Where a drone's tail boom leaves the rear bay, the bay ends in a thin printed ring frame. I need a plate that stiffens this frame and closes its window round the boom.

Take the boom's axis as datum. The boom is 22 mm in diameter. The window is 64 mm wide and 58 mm high, centred 6 mm above the axis, with 13 mm corners. The plate lies against the frame's front face and is glued there. Two tapered pegs on the frame, 3.8 mm at the root and 3.5 mm long, stand 35.5 mm to each side at the height of the axis.

A socket ahead and a cone behind set the boom's line, so the plate must not touch the boom or force it aside. The bay is about 100 mm wide inside at this point. Open cooling gills in its left flank let in damp air and, in rain, some spray. 25 a year.

Nothing here needs depth or a third dimension, so a flat plate will do. I cut it by laser from 4 mm plywood, which is stiff for its weight and takes glue well. At about 0.65 g/cm³ the plate weighs some 14 g. Bare plywood would swell in the damp, so its faces and cut edges must be varnished before it is glued in, all but the band on its rear face that takes the glue. Later the socket and the cone bar the way to it.

It measures 80 × 74 mm, so it overlaps the window by 8 mm on every side. That is the glue's width, and it ties the thin frame together across the opening. The corners have a radius of 12 mm.

The boom's hole is 24 mm and leaves 1 mm all round. A close hole would be a third support, and any error in gluing would then bend the boom off its line. The pegs have 0.1 mm of play in their holes and printed nylon is true to about 0.3 mm, so the boom can lie 0.4 mm off the hole's centre. In a hole of 22.6 mm, with 0.3 mm all round, it could touch the plate; here 0.6 mm still stays free.

Two 4 mm holes take the pegs and place the plate while the glue sets. At 4 mm thick it also covers the 3.5 mm pegs, so nothing stands proud of its front face.

The part in CadQuery (millimetres):

```python
"""Rear bulkhead."""

import cadquery as cq

PEG_HOLE = 4
TAIL_Z = 147
BULKHEAD_T = 4
HALF, Z0, Z1 = 40, 116, 190  # half width, bottom, top
BULKHEAD_PEG, BULKHEAD_BORE = 4.5, 24  # from the edge; only the socket and the tail cone set the boom's line


def bulkhead(half, z0, z1):
    """Flat, about the tail boom's axis."""
    return (
        cq.Workplane("XY")
        .box(2 * half, z1 - z0, BULKHEAD_T, centered=(True, True, False))
        .edges("|Z")
        .fillet(12)
        .translate((0, (z0 + z1) / 2 - TAIL_Z, 0))
        .faces(">Z")
        .workplane(origin=(0, 0, 0))
        .hole(BULKHEAD_BORE)
        .faces(">Z")
        .workplane(origin=(0, 0, 0))
        .pushPoints([(-(half - BULKHEAD_PEG), 0), (half - BULKHEAD_PEG, 0)])
        .hole(PEG_HOLE)
    )


result = bulkhead(HALF, Z0, Z1)
```
